This wheel smooths the stride of an elliptical exerciser, and a magnetic brake slows it through an aluminium band round its rim. It needs an inertia of at least 0.04 kg m² at no more than 6 kg. It sits on a 15 mm shaft, whose 5 mm wide, 20 mm long key stands 2 mm proud. Measured from the wheel's mid-plane, the bearings' inner rings bear on its hub at 13 mm each side, and fixed plates stand at 16 mm. The band is 244 mm in bore and 26 mm wide. Speed reaches 650 turns a minute and braking torque 3.5 N m, in dry rooms. Yearly need: 20,000.

Inertia for little money means weight at the rim, so I sand cast the wheel in iron. The rim, 26 mm wide and about 29 mm deep, weighs some 3.6 kg at a mean radius near 108 mm and alone gives about 0.042 kg m².

The web is 10 mm thick. Four 46 mm windows take out roughly 0.5 kg that would add only 0.002 kg m². The whole comes to about 5.2 kg.

Web, windows and the rim's inside stay as cast, with draft. Only the outside, the side faces and the bore are turned. Hub and rim share the 26 mm width, which meets the bearing rings and leaves 3 mm to each plate.

The outside is 243.6 mm, which leaves 0.2 mm all round for glue under the band. Two opposite 4 mm radial holes take pins that back the glue up. The keyway is broached 2.3 mm deep, 0.3 mm clear of the key.

CAD program (OpenSCAD, mm):

```openscad
// Flywheel.

$fn = 96;
eps = 0.01;

SIDES = [1, -1];  // the two pin holes, on +x and -x
FLY_R = 125;
FLY_HALF = 13;
FLY_SHAFT = 15;
FLY_KEY = [5, 20];
FLY_RIM = 93;
FLY_HUB = 22;
FLY_WEB = 5;
FLY_WINDOW = [58, 23];
FLY_BAND = [2 * FLY_R, 3];  // the eddy currents run in this aluminium band
BAND_PIN = [4, 16];
BOND = 0.2;
IRON_R = FLY_R - FLY_BAND[1] - BOND;
KEYWAY = FLY_SHAFT / 2 + 2.3;

// Web, hub and the inside of the rim stay as cast, with draft.
module flywheel_casting() {
    top = FLY_HALF;
    lean = (FLY_HALF - FLY_WEB) / 8;
    half = [
        [IRON_R, top],
        [FLY_RIM + lean, top],
        [FLY_RIM, FLY_WEB],
        [FLY_HUB + 1, FLY_WEB],
        [FLY_HUB + 1 - lean, top],
        [FLY_SHAFT / 2, top]
    ];

    difference() {
        rotate_extrude($fn = 240)
            offset(r = -4, $fn = 48) offset(delta = 4)
                polygon(concat(
                    half,
                    [for (i = [len(half) - 1 : -1 : 0]) [half[i][0], -half[i][1]]]
                ));

        for (a = [45 : 90 : 315])
            rotate([0, 0, a]) translate([FLY_WINDOW[0], 0, 0]) window();
    }
}

module window() {
    rotate_extrude()
        polygon([
            [0, -8],
            [FLY_WINDOW[1] + 1, -8],
            [FLY_WINDOW[1], 0],
            [FLY_WINDOW[1] + 1, 8],
            [0, 8]
        ]);
}

difference() {
    flywheel_casting();

    // DIN 6885
    translate([0, -FLY_KEY[0] / 2, -FLY_HALF - eps])
        cube([KEYWAY, FLY_KEY[0], 2 * (FLY_HALF + eps)]);

    for (s = SIDES)
        translate([s * FLY_R, 0, 0])
            rotate([0, -s * 90, 0])
                cylinder(h = BAND_PIN[1] + 2, d = BAND_PIN[0]);
}
```
